- Pitch control surface behind the stabiliser of an 850 g airplane; 3,000 a year.
- Datum: middle of the hinge line, top face; x to the left, y aft.
- The stabiliser is 300 mm wide and 6 mm deep at the hinge. Its rear wall is at y −0.6. Tape 16 mm wide joins the top faces.
- A stiffening tube, 3 x 3 x 280 mm, lies along the hinge from y 0.8 to 3.8, flush with the top.
- Horn underneath at x 17.4, base from y 4.1; spike 2 mm thick, 7 mm long, 2.2 mm deep, from 1.5 mm behind the base's front.
- A rib 1.2 mm thick comes down from a plate on top, at x 15.75, y 3.85 to 12, 4.4 mm deep, and is glued to spike and tube.
- Throw ±20°.
- Air load 0.07 N m; stalled servo 0.25 N m.
- Nothing may reach beyond y 38.

One horn near the middle drives a surface 304 mm wide, and foam alone would twist toward the tips. The carbon tube is therefore its leading edge. I leave the foam out over the tube's length and through the full depth, so the tube drops in from the front and is glued against a straight wall.

The body is moulded polypropylene foam. It reaches 31.5 mm behind the hinge line in the middle and 24 mm near the tips, and tapers from 5.6 mm behind the tube to 3 mm at the middle of the trailing edge. The tips, being shorter, end at 3.7 mm, so no edge is thinner than the beads fill.

A slot goes right through for the plate's rib, beside the slot for the horn's spike, so that rib, spike and tube can be glued to each other and not only to foam. At the ends, beyond the tube, the front face is bevelled at 28° for the 20° throw.

The part in CadQuery (millimetres):

```python
"""Elevator."""

import math
import cadquery as cq

DRAFT, SEAT_DRAFT = 1.5, 1  # degrees, on the foam's outline and on the cut-outs for tube and rib
GLUE = 0.05  # bond line
WING_EDGE = 3  # trailing edges, the least that the beads fill
ELEVATOR_T = 6
ELEVATOR_PLAN = [(150, 0), (152, 24), (0, 31.5)]  # half outline from the hinge line
TIP_RADIUS = 3
TAIL_SPAR = 3
ELEVATOR_SPAR_LENGTH = 280
ELEVATOR_SPAR_Y = 0.8
HINGE_GAP = 0.6
HINGE_BEVEL = 28  # angle of the hinge's V
ARM_T, ARM_TOP = 1.5, 8
TAIL_SERVO_X = 11
ROD_JOG = 2.2
HORN_T = 2
HORN_SPIKE = (1.5, 8.5, 2.2)
BACKING_T = 1.2
BACKING_RIB = (3.85, 12)
STOPPER_CROSS = 1.8
STOPPER_PLAY = 0.25


def tan(degrees):
    return math.tan(math.radians(degrees))


CHORD = ELEVATOR_PLAN[-1][1]
STATION = TAIL_SERVO_X + ARM_TOP - ARM_T / 2 + ROD_JOG - (HORN_T / 2 + STOPPER_PLAY + STOPPER_CROSS)  # the horn's x
BACKING_X = STATION - HORN_T / 2 - BACKING_T / 2 - GLUE  # beside the horn's spike

# Where the V of the hinge meets the untaped face, and that face's slope.
slope = (ELEVATOR_T - WING_EDGE) / CHORD
depth = (ELEVATOR_T - slope * HINGE_GAP) / (1 + slope * tan(HINGE_BEVEL))
heel_y, heel_z = HINGE_GAP + depth * tan(HINGE_BEVEL), -depth

# The plane of the horn's base on its surface: y aft, z out of the foam.
horn_seat = cq.Plane(
    origin=cq.Vector(STATION, heel_y, heel_z) + cq.Vector(0, 1, slope).normalized() * 0.5,
    xDir=(-1, 0, 0),
    normal=(0, slope, -1),
)


def outline(grow=0.0):
    """The elevator's plan, with its sides moved outward by grow."""
    points = ELEVATOR_PLAN + [(-x, y) for x, y in ELEVATOR_PLAN[-2::-1]]
    corners = [cq.Vector(x, y, 0) for x, y in points]
    ways = [(b - a).normalized() for a, b in zip(corners, corners[1:] + corners[:1])]
    moved = [
        (corner + (a - b) * (grow / a.cross(b).z)).toTuple()
        for corner, a, b in zip(corners, ways[-1:] + ways[:-1], ways)
    ]
    return cq.Sketch().polygon(moved + moved[:1]).vertices(">X or <X").fillet(TIP_RADIUS)


def cut_out(x0, x1, y0, y1):
    """A rectangular seat that has its true size at z = 1 and widens downward by the draft."""
    height = ELEVATOR_T + 2
    grow = height * tan(SEAT_DRAFT)
    return (
        cq.Workplane("XY", origin=((x0 + x1) / 2, (y0 + y1) / 2, 1))
        .rect(x1 - x0, y1 - y0)
        .workplane(offset=-height)
        .rect(x1 - x0 + 2 * grow, y1 - y0 + 2 * grow)
        .loft(ruled=True)
    )


# A wedge with its taped face on z = 0, cut to its plan
wedge = (
    cq.Workplane("YZ")
    .polyline([(HINGE_GAP, 0), (heel_y, heel_z), (CHORD + 1, slope - WING_EDGE), (CHORD + 1, 0)])
    .close()
    .extrude(ELEVATOR_PLAN[1][0] + 2, both=True)
)
plan_height = ELEVATOR_T + 1
plan = (
    cq.Workplane("XY", origin=(0, 0, -ELEVATOR_T))
    .placeSketch(
        outline(),
        outline(plan_height * tan(DRAFT)).moved(cq.Location(cq.Vector(0, 0, plan_height))),
    )
    .loft(ruled=True)
)

# Slot for the horn's spike
slot_y = [horn_seat.toWorldCoords((0, y, z)) for y in HORN_SPIKE[:2] for z in (0, -HORN_SPIKE[2])]
front, back = min(p.y for p in slot_y) - GLUE, max(p.y for p in slot_y) + GLUE


def roof(y):
    return slot_y[1].z + slope * (y - slot_y[1].y) + GLUE


slot = (
    cq.Workplane("YZ", origin=(STATION, 0, 0))
    .polyline([(front - 0.2, -ELEVATOR_T), (back + 0.2, -ELEVATOR_T), (back, roof(back)), (front, roof(front))])
    .close()
    .extrude(HORN_T / 2 + GLUE, both=True)
)

spar_half = ELEVATOR_SPAR_LENGTH / 2 + 0.3
spar_seat = cut_out(-spar_half, spar_half, -1, ELEVATOR_SPAR_Y + TAIL_SPAR)
backing_half = BACKING_T / 2 + 0.2
backing_seat = cut_out(
    BACKING_X - backing_half, BACKING_X + backing_half, BACKING_RIB[0] - 0.2, BACKING_RIB[1] + 0.2
)

result = wedge.intersect(plan).cut(slot).cut(spar_seat).cut(backing_seat)
```
